This part carries an upright tenoning spindle and its motor on a woodworking machine's slide.

- Datum: spindle axis, level with the slide's middle; x toward the motor, y toward the slide, z up. Seen from above with the slide at the top, the motor is on the left.
- Slide: face at y = 100, 210 mm high. At x = 138 it has a 20 mm pin (z = 0), an 8 mm dowel (z = -92) and M12 threads (z = ±72).
- Bearings: 6208 at z = 83 to 101, located; 6207 at z = -105 to -88, floating. Their caps seat at z = 105 and -110, each with four M6 screws on a 95 mm circle, at 45° to x.
- Spindle: 46 mm thick, 4750 rpm.
- Motor: IEC 100L, 36 kg, axis at x = 375, y = -33, shaft shoulder at z = -135. It slides 18 mm in and 20 mm out. Belts pull 500 N (estimate).
- An 8 mm lock pin enters the spindle along x. Its bush has an M16 x 1.5 thread and seats at x = 54.
- Belt guard: its cover is held on the front face, y = 52, by two M8 bolts at x = 180 and 224, z = -82.
- A table passes at x = -105.
- 60 a year.

Slide face, bearing seats and motor feet must stay true to each other, so one iron casting holds all three. It is cast in sand round a foam pattern, which needs no draft and allows the hollow back; that suits 60 a year.

The back is milled first and both seats are bored from it, which sets the spindle parallel to the slide. Between the seats a 64 mm bore clears the spindle by 9 mm. The lower seat leaves its bearing 0.5 mm free at each end, so the spindle can grow with heat.

The motor plate is 11 mm thick, with two strips raised to 15 mm, so only the strips are milled. Slots 49 mm long give M10 bolts the 38 mm of travel. Across the slots, without counting the ribs, the belts cause 500 N x 107 mm / (173 x 11² / 6 mm³) = 15 MPa.

A boss inside the barrel guides the lock pin to within 3 mm of the spindle, which keeps the pin's bending lever short.

The model, in CadQuery:

```python
"""Spindle housing left. Drawn with x toward the motor; the last line mirrors it, so the finished solid has the motor at -x."""

import math
import cadquery as cq

CLEAR = {4: 4.5, 5: 5.5, 6: 6.6, 8: 9, 10: 11, 12: 13.5, 16: 17.5}  # ISO 273 clearance holes
PITCH = {4: 0.7, 5: 0.8, 6: 1, 8: 1.25, 10: 1.5, 12: 1.75, 16: 2}  # ISO 261 coarse threads
DRILL_POINT, JIG_POINT = 140, 118  # carbide drills, and those of the drill press
SPOT = 2
CAST_EDGE_R = 1.5
SLIDE = 210
SWIVEL_PIN = 20
BARREL_D, BARREL_Z, BARREL_BORE = 110, (-110, 105), 64
BRACKET_X, BRACKET_Y, BRACKET_BOLT_Z = (62, 258), (52, 100), 72
BRACKET_PIN_X, BRACKET_BOLT_SINK, JACK_BOLT = 138, 16, (96, 28)  # a bolt stops the hole for jacking the head off its pin
BRACKET_WALL, NECK_RELIEF = 14, 6
BRACKET_DOWEL_Z = -92
MOTOR_X, MOTOR_Y, MOTOR_Z = 375, -33, -135  # the shaft's shoulder
MOTOR_H = 100
MOTOR_FEET = [(x, z) for x in (-80, 80) for z in (63, 203)]
MOTOR_PLATE_X, MOTOR_PLATE_Z, MOTOR_PLATE_T = 488, (-100, 95), 15
MOTOR_IN, MOTOR_OUT = 18, 20  # the motor slides in to take the belts, and out to tighten them
MOTOR_PAD_X, MOTOR_PAD_W = (266, 486), 32  # machined strips under the motor's feet and washers
UPPER_BEARING, LOWER_BEARING = (40, 80, 18), (35, 72, 17)  # 6208, 6207, sealed and greased for life
TOP_SPIGOT = 4
UPPER_BEARING_TOP = BARREL_Z[1] - TOP_SPIGOT
UPPER_BEARING_Z, LOWER_BEARING_Z = UPPER_BEARING_TOP - UPPER_BEARING[2], -105
FINE_PITCH = 1.5
BEARING_CAP_CIRCLE = 95
LOCK_PIN_D = 8
LOCK_TIP = 25
LOCK_SPRING = (37, 63)
LOCK_BUSH = (45, 72)
LOCK_ROOM_D = 11.5
LOCK_THREAD = 16
LOCK_SEAT = BARREL_D / 2 - 1
LOCK_BOSS_D, LOCK_BOSS_X = 20, 26  # bears the pin close to the spindle
COVER_BOLTS = [(180, -82), (224, -82)]


def polar(r, angle):
    return r * math.cos(math.radians(angle)), r * math.sin(math.radians(angle))


def about(width, middle=0):
    return middle - width / 2, middle + width / 2


def slab(x, y, z):
    return cq.Workplane("XY", origin=(x[0], y[0], z[0])).box(x[1] - x[0], y[1] - y[0], z[1] - z[0], centered=False)


def cast_pad(x, y, z, radius):
    """A foot, plate or pad of a casting, with its rims rounded."""
    return slab(x, y, z).edges("|Y").fillet(radius).edges("<Y or >Y").fillet(CAST_EDGE_R)


def drill_blind(body, places, way, d, depth, under=0, past=0, point=DRILL_POINT):
    """Blind holes, whose pilot drill is smaller by under and goes deeper by past."""
    pilot = (d - under) / 2
    tip = pilot / math.tan(math.radians(point / 2))
    profile = [(0, 0), (d / 2, 0), (d / 2, depth), (pilot, depth), (pilot, depth + past), (0, depth + past + tip)]
    tool = cq.Workplane("XZ").polyline(list(dict.fromkeys(profile))).close().revolve(360, (0, 0), (0, 1)).val()
    for place in places:
        plane = cq.Plane(origin=place, normal=way)
        body = body.cut(cq.Workplane(obj=tool.moved(cq.Location(plane))))
    return body


CAP_BOLTS = [polar(BEARING_CAP_CIRCLE / 2, 45 + 90 * k) for k in range(4)]
MOTOR_SEAT = MOTOR_Y + MOTOR_H, MOTOR_Y + MOTOR_H + MOTOR_PLATE_T
MOTOR_ROWS = [MOTOR_Z + z for _, z in MOTOR_FEET[:2]]
MOTOR_SLOT, MOTOR_SLOT_X = MOTOR_IN + MOTOR_OUT, (MOTOR_OUT - MOTOR_IN) / 2
HOUSING_TIES = [(25, 80), (176, 77)]  # tie bolts pass through two hollows while the barrel is bored

(face, back), (near, far), wall = BRACKET_Y, BRACKET_X, BRACKET_WALL
neck, web = back - NECK_RELIEF, face + 12

# bracket, neck and barrel
housing = slab(BRACKET_X, BRACKET_Y, about(SLIDE)).edges("not >Y").fillet(5)
housing = housing.union(
    cq.Workplane("XY")
    .polyline([(0, 0), (45, 20), (near - 10, web), (near + 6, web), (near + 6, neck), (0, neck)])
    .close()
    .extrude((SLIDE - 10) / 2, both=True)
    .edges(cq.selectors.NearestToPointSelector((near - 10, web, 0)))
    .fillet(6)
    .edges(cq.selectors.NearestToPointSelector((0, neck, 0)))
    .fillet(4)
)
housing = housing.union(
    cq.Workplane("XY", origin=(0, 0, BARREL_Z[0])).circle(BARREL_D / 2).extrude(BARREL_Z[1] - BARREL_Z[0])
)

# motor plate, its pads and ribs
housing = housing.union(
    cast_pad((far - 12, MOTOR_PLATE_X), (MOTOR_SEAT[0] + SPOT, MOTOR_SEAT[1] - SPOT), MOTOR_PLATE_Z, 6)
)
for z in MOTOR_ROWS:
    housing = housing.union(cast_pad(MOTOR_PAD_X, MOTOR_SEAT, about(MOTOR_PAD_W, z), 8))
for z in about(64):
    housing = housing.union(
        cq.Workplane("XY", origin=(0, 0, z - 5))
        .polyline([
            (far - 6, MOTOR_SEAT[0] + 3),
            (MOTOR_PLATE_X - 6, MOTOR_SEAT[0] + 3),
            (MOTOR_PLATE_X - 6, MOTOR_SEAT[1] + 2),
            (far - 6, back - 4),
        ])
        .close()
        .extrude(10)
        .faces(">Y")
        .edges("not |Z")
        .fillet(CAST_EDGE_R)
    )

# hollow from behind
for x in ((near + 12, BRACKET_PIN_X - 19), (BRACKET_PIN_X + 19, far - 12)):
    room = slab(x, (face + wall, back), (wall - SLIDE / 2 - 3, SLIDE / 2 - wall - 8))
    housing = housing.cut(room.edges("not >Y").fillet(6))
room = slab((12, 38), (BARREL_D / 2, back), about(SLIDE - 2 * wall - 10))
housing = housing.cut(room.edges("not >Y").fillet(6))

# barrel bore, and the boss and seat of the lock
housing = housing.cut(cq.Workplane("XY").circle(BARREL_BORE / 2).extrude(SLIDE, both=True))
housing = housing.union(
    cq.Workplane("YZ", origin=(LOCK_BOSS_X, 0, 0)).circle(LOCK_BOSS_D / 2).extrude(LOCK_SPRING[0] - LOCK_BOSS_X)
)
housing = housing.cut(cq.Workplane("YZ", origin=(LOCK_SEAT, 0, 0)).circle(10).extrude(2))

# swivel pin
behind = cq.Workplane("XZ", origin=(0, back, 0))
housing = housing.cut(behind.center(BRACKET_PIN_X, 0).circle(SWIVEL_PIN / 2).extrude(16))

# dowel pin
housing = drill_blind(housing, [(BRACKET_PIN_X, back, BRACKET_DOWEL_Z)], (0, -1, 0), 8, 14, under=0.2, past=2)

# bolts and bolt heads
bolts = [(BRACKET_PIN_X, z) for z in about(2 * BRACKET_BOLT_Z)]
housing = housing.cut(behind.pushPoints(bolts).circle(CLEAR[12] / 2).extrude(back - face))
housing = housing.cut(
    cq.Workplane("XZ", origin=(0, face, 0)).pushPoints(bolts).circle(26 / 2).extrude(-BRACKET_BOLT_SINK)
)

# cover and jack bolts
housing = housing.cut(
    cq.Workplane("XZ", origin=(0, face + wall, 0)).pushPoints([*COVER_BOLTS, JACK_BOLT]).circle(8 / 2).extrude(wall)
)

# upper bearing, and lower bearing, which floats
for d, mouth, floor, lead in (
    (UPPER_BEARING[1], BARREL_Z[1], UPPER_BEARING_Z, -1),
    (LOWER_BEARING[1], BARREL_Z[0], LOWER_BEARING_Z + LOWER_BEARING[2] + 0.5, 1),
):
    housing = housing.cut(
        cq.Workplane("XZ")
        .polyline([(0, mouth), (d / 2 + 1, mouth), (d / 2, mouth + lead), (d / 2, floor), (0, floor)])
        .close()
        .revolve(360, (0, 0), (0, 1))
    )

# top and bottom cap screws
housing = drill_blind(
    housing, [(x, y, BARREL_Z[1]) for x, y in CAP_BOLTS], (0, 0, -1), 6, 15, under=PITCH[6], past=2 * PITCH[6]
)
housing = drill_blind(
    housing, [(x, y, BARREL_Z[0]) for x, y in CAP_BOLTS], (0, 0, 1), 6, 17, under=PITCH[6], past=2 * PITCH[6]
)

# upper and lower tie holes
for up in (1, -1):
    housing = housing.cut(
        cq.Workplane("XY", origin=(0, 0, up * SLIDE / 2))
        .pushPoints(HOUSING_TIES)
        .circle(CLEAR[6] / 2)
        .extrude(-up * 24)
    )

# bush, spring and lock pin
lock = [(LOCK_SEAT, 0, 0)]
housing = drill_blind(
    housing, lock, (-1, 0, 0), LOCK_THREAD, LOCK_SEAT - LOCK_BUSH[0] + 1,
    under=FINE_PITCH, past=2 * FINE_PITCH, point=JIG_POINT,
)
housing = drill_blind(housing, lock, (-1, 0, 0), LOCK_ROOM_D, LOCK_SEAT - LOCK_SPRING[0] - 0.3, point=JIG_POINT)
housing = housing.cut(
    cq.Workplane("YZ", origin=(LOCK_SEAT, 0, 0)).circle(LOCK_PIN_D / 2).extrude(LOCK_TIP - LOCK_SEAT)
)

# slots that tighten the belts
housing = housing.cut(
    cq.Workplane("XZ", origin=(0, MOTOR_SEAT[0], 0))
    .pushPoints([(MOTOR_X + MOTOR_SLOT_X + x, MOTOR_Z + z) for x, z in MOTOR_FEET])
    .slot2D(MOTOR_SLOT + CLEAR[10], CLEAR[10])
    .extrude(-MOTOR_PLATE_T)
)

result = housing.mirror("YZ")
```
